When a crew unplugs the battery from our drone, the pull must not reach the soldered leads. This part locks the plug to the airframe. We need 300 a year.

Datum: the centre of the plug's grip recess, x forward, with z = 0 at the two pads this part sits on. The recess is 9.6 mm across and 3.4 mm along x. It is 0.7 mm deep, in the plug's upper face at z -7.5. Above it, a slot of 9.6 × 3.3 mm passes through the bracket and deck, from z -3 down to z -7.45.

The pads lie 8 to 12 mm either side of the middle, with M2 threads at x 3, y ±10. Two hinge ears stand behind, with front faces at x -2. The pull is 60 N rearward by hand. The part must come off with a hex key when the plug is replaced. It works outdoors, under a cover.

The plug offers one hold, a recess 0.7 mm deep, so the part is a bridge with a key that reaches down into it. I print it from nylon powder. It needs no tool, insulates beside the battery's poles, and can be built on end so that the key bends along the layers.

The key is 9 × 3 mm with round ends, which leaves 0.15 mm ahead and behind in the slot. Filed to length, it enters the recess by 0.6 mm and stops 0.1 mm short of the bottom, so the bridge seats on its pads. Powder printing errs by some 0.2 mm, which a key printed to its final 8.1 mm can't afford. Too long, it meets the recess's bottom and holds the bridge 0.1 mm off its pads. Too short, it enters by 0.4 mm, and a 0.2 mm chamfer to help it in would leave 0.2 mm of full face: 60 N / (6 × 0.2 mm²) = 50 MPa, all that PA12 bears. So I draw the key 8.4 mm long below the bridge, without a chamfer, and each one is filed to 8.1 ± 0.05 mm. Even a print that comes out 0.2 mm short has 0.1 mm to file off. That leaves at least 0.55 mm of face: 60 N / (6 × 0.55 mm²) = 18 MPa. With no chamfer to help the key in, the plug is slid by hand until the key drops into the recess. The deck supports the key right above the plug, so it is loaded mostly in shear.

The bridge is 9 mm long and 5 mm thick. Its rear face is flush with the key, half a millimetre ahead of the ears. Two holes take the M2 screws.

The part in CadQuery (millimetres):

```python
"""Plug clamp. Bridges the bracket; its key goes through bracket and deck, and takes the pull on the battery plug.

The origin lies midway between the screws, 3 mm ahead of the recess's centre, with z = 0 at the pads."""

import cadquery as cq

BELLY = 2.5  # height of the drone's bottom plate above the floor
PLATE_T, ARM_T = 2, 6
ARM_Z = BELLY + PLATE_T
ARM_TOP = ARM_Z + ARM_T
DECK = ARM_TOP + PLATE_T
M2_FREE = 2.2
TAIL_X = -70.5
EAR_OUT = 12
BRACKET_BLOCK_T = 6.5
PLUG_T = 8
PLUG_GRIP = 13.5
PLUG_Z = ARM_Z + ARM_T / 2
KEY_X, KEY_L, KEY_W, KEY_BITE = TAIL_X + PLUG_GRIP, 9, 3, 0.6  # the clamp's key, which reaches down into the plug's grip recess
KEY_SPARE = 0.3  # filed off each printed key, down to 8.1 below the bridge, 0.05 more or less
CLAMP_X, CLAMP_L, CLAMP_TOP, CLAMP_SCREW_Y = -54, 9, 24, 10


def pairs(*places):
    return [(x, side * y) for x, y in places for side in (1, -1)]


foot, tip = DECK + BRACKET_BLOCK_T, PLUG_Z + PLUG_T / 2 - KEY_BITE - KEY_SPARE
key = (
    cq.Workplane("XY")
    .center(KEY_X - CLAMP_X, 0)
    .slot2D(KEY_L, KEY_W, 90)
    .extrude(tip - foot)
)
clamp = (
    cq.Workplane("XY")
    .box(CLAMP_L, 2 * EAR_OUT + 0.6, CLAMP_TOP - foot, centered=(True, True, False))
    .edges("|Z")
    .fillet(1)
    .union(key)
    .faces(">Z")
    .workplane(origin=(0, 0, 0))
    .pushPoints(pairs((0, CLAMP_SCREW_Y)))
    .hole(M2_FREE + 0.1)
)

result = clamp
```
